- What it does: carries a rubber pad on a gripper finger and tilts, so that the pad lies flat on books of any thickness.
- Datum: the pivot pin, 3 mm in diameter, fixed in the finger at both ends.
- The pin is 8 mm from the gripper's middle plane when shut, and the two pads then just touch.
- Pad: 48 mm along the finger, 52 mm along the pin, 2 mm thick, glued on.
- The finger's face lies 3.5 mm in front of the pin. Its recess around the pin is 24.8 mm long and 6.8 mm across.
- Tilt: 0 to 25°.
- Load: 31 N on the pad, plus 0.4 N m of twist about the pad's normal from an overhanging book.
- 400 a year, handled indoors.

From the pin to the middle plane there are 8 mm. The finger's face takes 3.5 mm and the pad 2 mm, which leaves a plate of 2.5 mm. It has the pad's outline, 48 × 52 mm, so the rubber is supported to its edges.

A hub 6 mm across and 24 mm long stands behind the plate's middle. With the pin there, an even grip does not tip the pad. The hub's length leaves 0.4 mm at each end of the recess. It also takes the twist: 0.4 N m over 24 mm is about 17 N at its ends.

I sinter it in PA12, which makes plate and hub in one piece and runs on a steel pin without a bush. The 3.3 mm hole allows for the rough sintered surface. The grip presses on the pin with 31 / (3 × 24) = 0.4 MPa. The twist, spread along the hub, adds up to 6 × 400 / (3 × 24²) = 1.4 MPa at its ends, square to the grip. Together that is about 1.5 MPa at most, which PA12 bears easily on a pin that it turns round so slowly.

Where the plate leaves the hub, the pad's load bends it with about 0.14 N m. That is under 3 MPa in a section of 52 × 2.5 mm.

The model, in FreeCAD:

```python
"""Grip shoe. Origin on its pin, which lies along y behind the pad's middle, so that the pad lies flat on a book of any thickness."""

import FreeCAD as App
import Part
from FreeCAD import Vector

GRIP_PAD = (48, 52)
SHOE_T, SHOE_HUB, SHOE_PIN, SHOE_PIN_OVER = 2.5, (6, 24), (3, 50), 3.5  # each pad rocks on a shoe, whose pin lies so far behind the shoe's plate
BACK = Vector(0, 1, 0)

height, width = GRIP_PAD
plate = Part.makeBox(SHOE_T, width, height, Vector(-SHOE_PIN_OVER - SHOE_T, -width / 2, -height / 2))
plate = plate.makeFillet(4, [e for e in plate.Edges if abs(e.Length - SHOE_T) < 1e-6])

r, y0 = SHOE_HUB[0] / 2, -SHOE_HUB[1] / 2
outline = Part.Wire([
    Part.makePolygon([
        Vector(0, y0, r),
        Vector(-SHOE_PIN_OVER, y0, r),
        Vector(-SHOE_PIN_OVER, y0, -r),
        Vector(0, y0, -r),
    ]).Edges[i]
    for i in range(3)
] + [Part.Arc(Vector(0, y0, -r), Vector(r, y0, 0), Vector(0, y0, r)).toShape()])
hub = Part.Face(outline).extrude(BACK * SHOE_HUB[1])

hole = Part.makeCylinder((SHOE_PIN[0] + 0.3) / 2, SHOE_HUB[1], Vector(0, y0, 0), BACK)

shoe = plate.fuse(hub).cut(hole).removeSplitter()

result = shoe
Part.show(result)
```
